Housing and cylinder of a small pneumatic gripper, 4,000 a year. Datum: centre of the front face; x across, z through the thickness, depths rearwards.
- Piston: 10 mm, 12.3 mm long with buffers, 6.7 mm stroke, 8 bar.
- Gland ahead of it: 9.94 mm, ends at depth 5; flange 11.4 x 0.9 mm at the face.
- Front cover: four M1.6 screws at x ±5.6, z ±5.2, reaching 3.3 mm in; 2 mm spring pin at x 10.1, z 5.1, 4.5 mm in.
- M3 air fittings on the right side at depths 5.5 and 23.5, each above a pressed jet 2.03 x 2 mm.
- Robot: M3 through threads at x ±7.5, depth 18.5, with 5 H8 x 1.2 mm seats on both broad faces. On the rear face, M3 at (8, 4) and (-8, -4), and a central 2 H8 hole.
- Two 4 mm drop-in switches; the piston magnet's middle travels from depth 7.5 to 14.2.
- Room: 27 x 16 x 34 mm.

The mounting threads leave the bore 7.5 − 1.5 − 5 = 1.0 mm of wall, where 8 bar causes about 4 MPa. Aluminium is ample, so I saw 6061-T6 bar of 24 x 14 mm, mill it, and hard anodise it for the sliding seal.

Gland, piston and stroke add up to a bore 24 mm deep. I leave it blind: 6 mm of metal stays behind it for the rear mounting face, and there is no second cover to seal. The gland's flange gets a seat 1.0 mm deep, 0.1 mm more than its thickness, so the cover clamps on metal. A 60° lead-in lets the rings enter uncut.

Each port steps down from the M3 thread to a 2 mm jet seat and a 0.8 mm passage into the bore. The switches lie in 4.2 mm C-slots in the underside, 15.2 mm long from the front face, with 3.2 mm mouths. They leave 0.8 mm at the flanks, and 0.6 mm to the lower cover screws, which is the thinnest wall.

CAD program (build123d, mm):

```python
"""Cylinder body. The centre of its front face is at (0, SEAM, 0), so y is the depth plus 9.5 mm."""

from build123d import *

SEAM = 9.5
REAR = 39.5
WIDTH, THICK, BAR_R, EDGE = 24, 14, 0.4, 0.2
LEAD = 0.3  # lead-in chamfers
SEAL_LEAD_ANGLE = 60
BORE, BORE_DEPTH = 10, 24
SEAT_D, SEAT_DEPTH = 11.5, 1  # seat of the gland's flange
MOUNT_M, MOUNT_X, MOUNT_Y = 3, 7.5, 28
SLEEVE_D, SLEEVE_DEPTH = 5, 1.2  # 5 H8 seats for ZBH-5 centring sleeves
PORT_M, PORT_DEPTH, PASSAGE_D = 3, 4.5, 0.8  # M3 x 0.5 air ports
JET_SEAT_D, JET_SEAT_DEPTH = 2, 6.2  # 2 H7
SWITCH_D, SWITCH_MOUTH = 4.2, 3.2  # 4 mm C-slots for short drop-in cylinder switches, one for open and one for gripped
SWITCH_X, SWITCH_Z, SWITCH_L = 9.1, -4.7, 15.2  # in the underside, from the seam along the magnet's travel
BASE_HOLES, BASE_DEPTH = ((8, 4), (-8, -4)), 7  # M3 in the rear face
CENTRE_D, CENTRE_DEPTH = 2, 3.5  # 2 H8 centring hole in the rear face
SCREW_M = 1.6
SCREW_DEPTH = 5
SCREW_X, SCREW_Z = 5.6, 5.2
PIN_X = 10.1
PIN_Z = 5.1
PIN_D = 2
PIN_DEPTH = 4.5
GLAND_L = 5
BUFFER_T = 1
PORT_YS = (SEAM + GLAND_L + BUFFER_T / 2, SEAM + BORE_DEPTH - BUFFER_T / 2)  # closing port, opening port
MOUNTS = [(-MOUNT_X, MOUNT_Y), (MOUNT_X, MOUNT_Y)]
SCREWS = [(sx * SCREW_X, sz * SCREW_Z) for sz in (1, -1) for sx in (-1, 1)]
SWITCHES = [(-SWITCH_X, SWITCH_Z), (SWITCH_X, SWITCH_Z)]


def across(y):
    """The plane across the cylinder at y, with x and z as its axes, facing the front."""
    return Plane.XZ.offset(-y)


def rims(builder, d):
    """The round edges of that diameter."""
    return builder.edges().filter_by(GeomType.CIRCLE).filter_by(lambda edge: abs(2 * edge.radius - d) < 1e-4)


with BuildPart() as body:
    with BuildSketch(across(REAR)):
        RectangleRounded(WIDTH, THICK, BAR_R)
    extrude(amount=REAR - SEAM)
    ends = body.faces().sort_by(Axis.Y)
    chamfer(ends[0].edges() + ends[-1].edges(), EDGE)
    # Blind bore, with the gland's seat and a lead-in for the seals
    with Locations(across(SEAM)):
        Hole(SEAT_D / 2, SEAT_DEPTH)
    chamfer(rims(body, SEAT_D).sort_by(Axis.Y)[0], EDGE)
    with Locations(across(SEAM + SEAT_DEPTH)):
        CounterSinkHole(BORE / 2, BORE / 2 + LEAD, BORE_DEPTH - SEAT_DEPTH, SEAL_LEAD_ANGLE)
    # Screws and pin of the front cover
    with Locations(across(SEAM)):
        with Locations(*SCREWS):
            Hole(SCREW_M / 2, SCREW_DEPTH)
        with Locations((PIN_X, PIN_Z)):
            CounterSinkHole(PIN_D / 2, PIN_D / 2 + EDGE, PIN_DEPTH, 90)
    # Mounting threads, with a sleeve seat in each broad face
    with Locations(*MOUNTS):
        Hole(MOUNT_M / 2)
    with Locations((0, 0, THICK / 2), (0, 0, -THICK / 2)):
        with Locations(*MOUNTS):
            Hole(SLEEVE_D / 2, SLEEVE_DEPTH)
    mouths = rims(body, SLEEVE_D).group_by(Axis.Z)
    chamfer(mouths[0] + mouths[-1], EDGE)
    # Air ports with the seats of their jets
    with Locations(Plane.YZ.offset(WIDTH / 2)):
        with Locations(*[(y, 0) for y in PORT_YS]):
            Hole(PORT_M / 2, PORT_DEPTH)
            CounterBoreHole(PASSAGE_D / 2, JET_SEAT_D / 2, JET_SEAT_DEPTH, WIDTH / 2)
    # C-slots for the cylinder switches
    with BuildSketch(across(SEAM)):
        with Locations(*SWITCHES):
            Circle(SWITCH_D / 2)
    extrude(amount=-SWITCH_L, mode=Mode.SUBTRACT)
    with BuildSketch(Plane.XY.offset(SWITCH_Z)):
        with Locations(*[(x, SEAM) for x, _ in SWITCHES]):
            SlotOverall(2 * SWITCH_L, SWITCH_MOUTH, rotation=90)
    extrude(amount=-SWITCH_D, mode=Mode.SUBTRACT)
    # Rear mounting face
    with Locations(across(REAR)):
        Hole(CENTRE_D / 2, CENTRE_DEPTH)
        with Locations(*BASE_HOLES):
            Hole(MOUNT_M / 2, BASE_DEPTH)

result = body.part
```
